Small radio and control modules, up to 20 x 19 mm and 3.5 g, need a place inside a drone's body above a motor's plug. Take the body's centre as datum, x along the arm, heights from the floor. Two hexagon posts, 4 mm across flats, stand at x = 36.9, y = ±13.8. Round each is a collar 7.2 mm wide and 10 mm high, on which the shelf can rest. The plug's socket below reaches 9.2 mm up, and the deck closes the space at 18 mm. The arm's clamp begins at x = 53, with motor leads coming out of it. A module on its foam pad is up to 4.9 mm high. The shelf must lift out by hand once the deck is off. 240 are needed a year.

The deck can hold the shelf down, so it needs no screws. Two cheeks, 8 mm high, fill the space from the collars at 10 mm to the deck at 18 mm. Each is hollowed to a 4.9 mm bore round its post, and the pair sits between the posts, which keeps the shelf from shifting.

The tray is 19 x 21 mm and 1.2 mm thick, centred 39.5 mm out. Its underside is 0.8 mm above the plug's socket, and 6.8 mm remains over it for a module of 4.9 mm. It ends at 49 mm, 4 mm short of the clamp, so the leads can turn down.

It is printed flat in ASA with the cheeks upright, and so needs no support. A 0.3 mm lead-in at the foot of each hollow helps it over the posts.

The model, in build123d:

```python
"""Module shelf. z = 0 is its underside, 10 mm above the body's floor."""

from math import cos, radians, sin, sqrt
from build123d import *

LEAD_IN = 0.3
BODY_H = 18  # between the plates
STUB_W = 28
WAIST_R = 40
WAIST_CENTRE = (STUB_W / 2 + WAIST_R) * sqrt(2)
STANDOFF_INSET = 3.7
STANDOFF_ANGLE = 22
EYE_D, EYE_BORE, EYE_H = 7.2, 4.9, 10
STANDOFF_X = WAIST_CENTRE - (WAIST_R + STANDOFF_INSET) * cos(radians(STANDOFF_ANGLE))
STANDOFF_Y = (WAIST_R + STANDOFF_INSET) * sin(radians(STANDOFF_ANGLE))
STACK_ANGLE = 45
SHELF = (19, 21, 1.2)
SHELF_R = 39.5
BASE = (Align.CENTER, Align.CENTER, Align.MIN)


def turned(angle, x, y):
    """The point x, y turned about the origin."""
    return x * cos(radians(angle)) - y * sin(radians(angle)), x * sin(radians(angle)) + y * cos(radians(angle))


def eye_bore():
    """What a standoff needs, with a lead-in at the foot."""
    with BuildPart() as bore:
        Cylinder(EYE_BORE / 2, BODY_H, align=BASE)
        Cone(EYE_BORE / 2 + LEAD_IN, EYE_BORE / 2, LEAD_IN, align=BASE)
    return bore.part


# Lies on the posts' collars over a motor's plug; its two cheeks hug the posts and the deck holds it down
x, y = turned(STACK_ANGLE, STANDOFF_X, -STANDOFF_Y)
with BuildPart() as shelf:
    with BuildSketch():
        with Locations((x, y), (x, -y)):
            Circle(EYE_D / 2)
        with Locations((x, 0)):
            Rectangle(EYE_D, 2 * y - 2, mode=Mode.INTERSECT)
    extrude(amount=BODY_H - EYE_H)
    with BuildSketch():
        with Locations((SHELF_R, 0)):
            RectangleRounded(*SHELF[:2], 2)
        with Locations((x, 0)):
            Rectangle(EYE_D, 2 * y - 2)
    extrude(amount=SHELF[2])
    with Locations((x, y), (x, -y)):
        add(eye_bore(), mode=Mode.SUBTRACT)

result = shelf.part
```
